Near the tip of a rover's arm, each of two like links turns the next joint's axis by 60°. The two axes meet 43 mm from either joint's parting plane. At both ends the link takes a metal fitting that carries the actuator. Measured from the parting plane, the fitting is 63.5 mm across up to 10 mm, where a split joint ring 66.6 mm across sits over its screws, then 65 mm up to 12.5 mm, then a 54 mm spigot up to 24.5 mm, with a notch 5 mm wide and 4 deep in its end, on the side toward −x, square to the plane of the bend. Flat cables pass through the middle. The arm lifts 1.5 kg and these joints peak at 7 Nm, but every gram here loads the shoulder. Four links a year, used in dust and sun.

Low weight and a smooth bend matter more here than strength, so I sinter the link in PA12 and paint it. With the same wall, a milled aluminium elbow would weigh more than twice as much.

The body is a 64 mm tube swept through 60°, with a 3.5 mm wall. Its section modulus is about 9,500 mm³, so 7 Nm gives 0.7 MPa. The wall is set by stiffness and handling.

At each end it is thickened inward to a 54.2 mm socket for the metal spigot. Bonded over 12 mm, that joint sees well under 1 MPa. A small nylon key, 4.6 mm wide, enters the spigot's notch, so the fitting can only go in at the right angle while the glue sets. Screw heads and actuator seats bear on the metal, where nylon would creep. The middle is open for the cables.

The part in CadQuery (millimetres):

```python
"""Wrist."""

import math
import cadquery as cq

GLUE_GAP = 0.2
PRINT_PLAY = 0.2
WRIST_L = 43
WRIST_BEND = 60
SMALL = (58, 63.5, 65)  # actuator, seat of the joint ring, link
COLLAR_L = 11
RING_HALF = 10
JOINT_GAP = 0.4
RING_ROOM = 4.2
FOREARM_T, WRIST_T = 4.5, 3  # walls; the wrist's comes out 0.5 thicker, at 3.5
END_FLANGE, END_TO, END_STEP, END_WALL, END_KEY = 12.5, 24.5, 4, 1.2, (5, 4)  # metal end of a nylon link: its flange, spigot and key notch
LEAD_IN = 0.5


def round_piece(corners):
    """A round piece from (diameter, z) corners."""
    points = [(d / 2, z) for d, z in corners]
    return cq.Workplane("XZ").polyline(points).close().revolve(360, (0, 0, 0), (0, 1, 0))


WRIST_JOINT = cq.Location((0, 0, WRIST_L), (1, 0, 0), WRIST_BEND) * cq.Location((0, 0, WRIST_L))
FLIP = cq.Location((0, 0, 0), (1, 0, 0), 180)


def collar(size):
    """A link's end, from the joint's plane along z."""
    return round_piece([(0, JOINT_GAP), (size[2], JOINT_GAP), (size[2], COLLAR_L + 3), (size[2] - 12, COLLAR_L + 6), (0, COLLAR_L + 6)])


LINK_ENDS = [cq.Location(), WRIST_JOINT * FLIP]


def end_key(size, play):
    """The nylon key that enters the notch in a link end's spigot."""
    return (
        cq.Workplane("XY", origin=((END_STEP - size[0]) / 2 + END_WALL / 2, 0, END_TO - END_KEY[1] + play))
        .box(END_WALL + 2, END_KEY[0] - 2 * play, END_KEY[1] + 1, centered=(True, True, False))
    )


def end_room(size):
    """What that end, its glue and the joint ring take out of the nylon."""
    ring, flange, socket = size[1] + 2 * RING_ROOM, size[2] + GLUE_GAP, size[0] - END_STEP + GLUE_GAP
    room = round_piece([
        (0, 0), (ring, 0), (ring, RING_HALF), (flange, RING_HALF), (flange, END_FLANGE),
        (socket + 2 * LEAD_IN, END_FLANGE), (socket, END_FLANGE + LEAD_IN),
        (socket, END_TO + 0.5), (0, END_TO + 0.5),
    ])
    return room.cut(end_key(size, PRINT_PLAY))


def bent_bar(d):
    """A round bar along the wrist's bend."""
    start = END_FLANGE + 0.5
    bend_y = -(WRIST_L - start) / math.tan(math.radians(WRIST_BEND / 2))
    return (
        cq.Workplane("XY", origin=(0, 0, start))
        .circle(d / 2)
        .revolve(WRIST_BEND, (0, bend_y, 0), (1, bend_y, 0))
    )


def make_wrist():
    """A sintered link: its wall is filled out round the spigot of each end."""
    body = bent_bar(SMALL[2] - 1)
    hollow = bent_bar(SMALL[2] - 2 - 2 * WRIST_T)
    end_collar = collar(SMALL).val()
    end_fill = cq.Workplane("XY").circle(SMALL[2] / 2 + FOREARM_T).extrude(END_TO).val()
    for frame in LINK_ENDS:
        body = body.union(cq.Workplane(obj=end_collar.moved(frame)))
        hollow = hollow.cut(cq.Workplane(obj=end_fill.moved(frame)))

    link = body.cut(hollow)
    room = end_room(SMALL).val()
    for frame in LINK_ENDS:
        link = link.cut(cq.Workplane(obj=room.moved(frame)))
    return link


result = make_wrist()
```
